Two copper busbars at up to 58.8 V lie one above the other over a drone's aluminium floor. Hold them and keep them off the metal. Datum: the floor's upper face at the body's centre, rear at +y.

- Each bar is 3 mm thick: a 60 mm square with 14 mm fingers reaching 58 mm along the diagonals. Undersides at z = 8 and 33.
- Plugs enter between the bars at the finger ends; feed tabs, 18 wide, leave rearward as far as y = 56, the lower bar's at x = 14 and the upper bar's at x = -14.
- Fixing points: lower bar (-17, 11) and (17, -11); upper bar (17, 11) and (-17, -11), through 11 mm holes in the lower.
- Live screw heads off the feed tabs reach up to z = 39 and down to z = 5.8; the screw in the lower bar's feed tab ends at z = 2.5.
- The floor, 2.3 mm thick, has 9.6 mm holes under the lower bar's points, open below, and 4 mm holes for the frame's screws at (±38, 0).
- The ceiling is at z = 45.5, and metal pillars begin at x = ±47.

100 a year.

The shape is a star-shaped tub with posts at two heights, needed 100 times a year, so it is printed in PA12 powder without a tool. The nylon insulates and takes self-tapping screws directly.

Walls 1.5 mm thick follow the bars at 1.5 mm distance. They are 40 mm high, just above the highest live screw head within them. The finger ends stay open for the plugs, and a 50 mm gap at the rear lets the feed tabs out. A 1.5 mm floor lies under the lower screw heads and the feed tab.

A platform carries the lower bar at z = 8, and two 9 mm posts carry the upper one at 33. Only 8 mm of height is too little for the lower bar's screws, so pegs reach 4.5 mm down through the floor's holes. The screw holes, 11 mm deep, end blind there, with 1.5 mm of nylon below.

The frame's screws go into ears at x = ±38, outside the tub's walls.

The part in OpenSCAD (millimetres):

```openscad
// Busbar carrier. An insulating tub round both bars, open for the plugs and the feed.
// Live screws end in blind holes or over its floor; the frame's screws go into ears beside the bars.

$fn = 96;
eps = 0.01;

PILOT_HOLE = 2.8;  // for a 3.5 x 13 tapping screw in nylon
BOSS_H = 12;
BUS_W = 60;
BUS_T = 3.04;
BUS_REACH = 58;
BUS_FINGER = 14;
BUS_TAB = [14, 47, 18];  // x, y, width
BUS_POST = [17, 11];
BUS_POST_D = 9;
BUS_LOW = 8;
BUS_GAP = 22;
BUS_SCREWS = [[-BUS_POST.x, BUS_POST.y], [BUS_POST.x, -BUS_POST.y]];
BUS_FEET = [[38, 0], [-38, 0]];
BUS_PILOT = 4.5;
BUS_APRON = 1.5;
TUB_PLAY = 1.5;
TUB_WALL = 1.5;
TUB_H = 40;

// Two circles and the bar between them.
module tapered_bar(a, ra, b, rb) {
    hull() {
        translate(a) circle(ra);
        translate(b) circle(rb);
    }
}

BUS_POSTS = [for (p = BUS_SCREWS) [-p.x, p.y]];

// The middle of a busbar, with a finger for each arm.
module bar_star(grown = 0, longer = 0) {
    square(BUS_W + 2 * grown, center = true);
    for (angle = [45 : 90 : 315])
        rotate(angle)
            translate([0, -BUS_FINGER / 2 - grown])
                square([BUS_REACH + longer, BUS_FINGER + 2 * grown]);
}

module feed_tab() {
    width = BUS_TAB[2];
    tapered_bar([BUS_TAB.x - 6, 0], width / 2, [BUS_TAB.x, BUS_TAB.y], width / 2);
}

module pilot_hole(depth) {
    translate([0, 0, -depth]) cylinder(d = PILOT_HOLE, h = depth + eps);
}

top = BUS_LOW + BUS_T + BUS_GAP;

difference() {
    union() {
        linear_extrude(TUB_H)
            difference() {
                bar_star(TUB_PLAY + TUB_WALL);
                bar_star(TUB_PLAY, 1);
                translate([-(BUS_W - 10) / 2, 0]) square([BUS_W - 10, BUS_REACH]);
            }
        linear_extrude(BUS_APRON) {
            bar_star(TUB_PLAY + TUB_WALL);
            feed_tab();
        }
        linear_extrude(BUS_LOW)
            difference() {
                union() {
                    offset(r = 5)
                        square([2 * BUS_POST.x + BUS_POST_D + 2 - 10,
                                2 * BUS_POST.y + BUS_POST_D + 2 - 10], center = true);
                    tapered_bar(BUS_FEET[0], BUS_POST_D / 2, BUS_FEET[1], BUS_POST_D / 2);
                }
                circle(9);
            }
        for (p = BUS_POSTS)
            translate(p) cylinder(d = BUS_POST_D, h = top);
        for (p = BUS_SCREWS)
            translate([p.x, p.y, -BUS_PILOT]) cylinder(d = BUS_POST_D, h = BUS_PILOT + BUS_APRON / 2);
    }
    for (p = BUS_POSTS)
        translate([p.x, p.y, top]) pilot_hole(BOSS_H - 1);
    for (p = BUS_SCREWS)
        translate([p.x, p.y, BUS_LOW]) pilot_hole(BOSS_H - 1);
    for (p = BUS_FEET)
        translate([p.x, p.y, BUS_LOW]) pilot_hole(BUS_LOW + eps);
}
```
